A transformer core needs its closing yoke, 8,000 a year. It lies on three iron legs, 66 mm deep: a centre leg 50 mm wide and two outer legs 25 mm wide that end 75 mm from the centre line, with their outer top corners chamfered 0.8 mm for a weld. The 50 Hz flux comes up the centre leg at 1.39 T and parts to both sides. Plastic walls at least 67.5 mm apart stand before and behind the yoke, and a knurled earth bush, 7.9 mm across and 14 mm long, is pressed into its front 62.5 mm left of the centre line and 12.5 mm above the legs.

Half of the centre leg's flux goes each way, so the yoke needs half of its 50 mm width: I make it 25 mm high, which keeps the density at 1.39 T. It is 150 mm long and 66 mm deep to cover all the legs, and clears the plastic walls by at least 0.7 mm on each side.

Like the legs, it must be laminated against eddy currents. The sheets are 0.5 mm M400-50A, stamped and interlocked in the die. Their lower corners are chamfered 0.8 mm, which completes a V groove for the weld at each outer joint; the joint on the centre leg only butts.

The bush's hole is 7.8 mm, 0.1 mm under the knurl, so that the knurl bites the sheets' bare edges. It sits in the middle of the corner, with 8.6 mm of iron to the nearest edge. I punch the same hole at the other end, so the pack can be turned end for end.

CAD program (FreeCAD, mm):

```python
"""I pack."""

import FreeCAD as App
import Part
from FreeCAD import Vector

CORE_W = 150
STACK = 66
LEG = CORE_W / 6
CORE_HOLE, HOLE_X, WELD_GROOVE = 7.8, (CORE_W - LEG) / 2, 0.8

y0 = -STACK / 2
sheet = Part.makePolygon([
    Vector(-CORE_W / 2 + WELD_GROOVE, y0, 0),
    Vector(CORE_W / 2 - WELD_GROOVE, y0, 0),
    Vector(CORE_W / 2, y0, WELD_GROOVE),
    Vector(CORE_W / 2, y0, LEG),
    Vector(-CORE_W / 2, y0, LEG),
    Vector(-CORE_W / 2, y0, WELD_GROOVE),
    Vector(-CORE_W / 2 + WELD_GROOVE, y0, 0),
])
pack = Part.Face(sheet).extrude(Vector(0, STACK, 0))

for x in (-HOLE_X, HOLE_X):
    hole = Part.makeCylinder(CORE_HOLE / 2, STACK + 2, Vector(x, y0 - 1, LEG / 2), Vector(0, 1, 0))
    pack = pack.cut(hole)

result = pack
Part.show(result)
```
